- Job: stop a 75 g battery from sliding on a drone's flat top plate while straps press it down with up to 60 N.
- Datum: centre of the plate's top, x right, y forward.
- The plate has six air slots, 2.5 wide, which must stay open. On the right they lie at x 2.5 (y −12.1 to 5.7), x 7.5 (y −4.3 to 9.6) and x 12.5 (y 3.7 to 13.4). Their ends slant 1.2 forward toward the outside, corners R1. The left side mirrors them.
- Six sunk screw heads, 2.5 across where they stand 0.1 above the plate, at (±18, 0), (0, ±18) and (±13.8, −17.8).
- Metal strap guides begin at x ±18.3.
- The pad must not come off when the battery is changed.
- 5,000 a year, used indoors and outdoors.

Grip and a little give call for rubber. I take EPDM sheet, 2 mm thick with an adhesive back, which also lifts the battery well over heads that stand 0.1 mm proud.

The outline is 31 mm wide, so 2.8 mm stays free to the strap guides on each side. It is notched at front and rear to go round two of the screw heads, and shallow notches at the sides give two others more room. The slanting rear edges pass the last two by 0.7 mm. About 760 mm² of rubber remains, so 60 N presses it with only 0.08 MPa and it won't creep out from under the pack.

The six slots leave those in the plate uncovered over their full width and length, or the pad would choke them. At 2.5 mm wide they are too narrow for a steel-rule die, so the sheet is laser cut, which also needs no tool at this volume.

Slots that ended where the plate's do would be shut by the battery, which lies flat on the pad, and no air would get through in flight. So each slot runs on forward, 2.5 mm wide, and out through the front edge, which gives it a way out of 2.5 x 2 mm. That is less than the 20 to 40 mm² of the plate's slots, so they breathe less than on a bare plate, but they stay open. The tongues of rubber between and beside the slots, down to 1.5 mm wide at the roots of the outer two, go onto the plate with a transfer film that keeps them straight.

CAD program (FreeCAD, mm):

```python
"""Battery pad."""

import math
import FreeCAD as App
import Part
from FreeCAD import Vector

SIDES = (1, -1)
VENT_W, VENT_SLANT, VENT_R = 2.5, 1.2, 1
VENTS = [(2.5, -12.1), (7.5, -4.3), (12.5, 3.7)]  # x, from y; the same as in the plate
VENT_END = 22  # ahead of the pad: the slots run out through its front edge, so that the battery can't shut them
PAD_T = 2
BATTERY_PAD_HALF = [(0, 15.6, 3), (8.6, 21.4, 3), (15.5, 17, 2), (15.5, 4.9, 2), (13.6, 2.7, 2), (13.6, -2.7, 2), (15.5, -4.9, 2), (15.5, -14.3, 2), (6.9, -20, 3), (0, -15.6, 3)]


def outline(corners):
    """A face with these corners, each rounded by its radius."""
    points = [Vector(c[0], c[1], 0) for c in corners]
    arcs, ends = [], []
    for k, (p, corner) in enumerate(zip(points, corners)):
        back, on = (points[k - 1] - p).normalize(), (points[(k + 1) % len(points)] - p).normalize()
        half = back.getAngle(on) / 2
        r = corner[2] if len(corner) > 2 else 0
        a, b = (p + way * (r / math.tan(half)) for way in (back, on))
        arcs.append(Part.Arc(a, p + (back + on).normalize() * (r / math.sin(half) - r), b).toShape() if r else None)
        ends.append((a, b))
    edges = []
    for k, arc in enumerate(arcs):
        following = (k + 1) % len(arcs)
        a, b = ends[k][1], ends[following][0]
        assert (b - a).dot(points[following] - points[k]) > 0, f"the radii at {corners[k]} and {corners[following]} overlap"
        if arc:
            edges.append(arc)
        edges.append(Part.LineSegment(a, b).toShape())
    return Part.Face(Part.Wire(edges))


def flipped(corners, u=1, v=1):
    """The same corners, mirrored where u or v is -1."""
    return [(u * c[0], v * c[1], *c[2:]) for c in corners]


def whole(half):
    """A right half and its mirror image as one outline."""
    return [c for c in half if c[0] or len(c) > 2] + flipped([c for c in half[::-1] if c[0]], -1)


def vent_slots():
    w = VENT_W / 2
    slots = [[(x - w, y0, VENT_R), (x + w, y0 + VENT_SLANT, VENT_R), (x + w, VENT_END), (x - w, VENT_END)] for x, y0 in VENTS]
    return [outline(flipped(slot, side)) for slot in slots for side in SIDES]


pad = outline(whole(BATTERY_PAD_HALF)).extrude(Vector(0, 0, PAD_T))
for slot in vent_slots():
    pad = pad.cut(slot.extrude(Vector(0, 0, PAD_T)))

result = pad
Part.show(result)
```
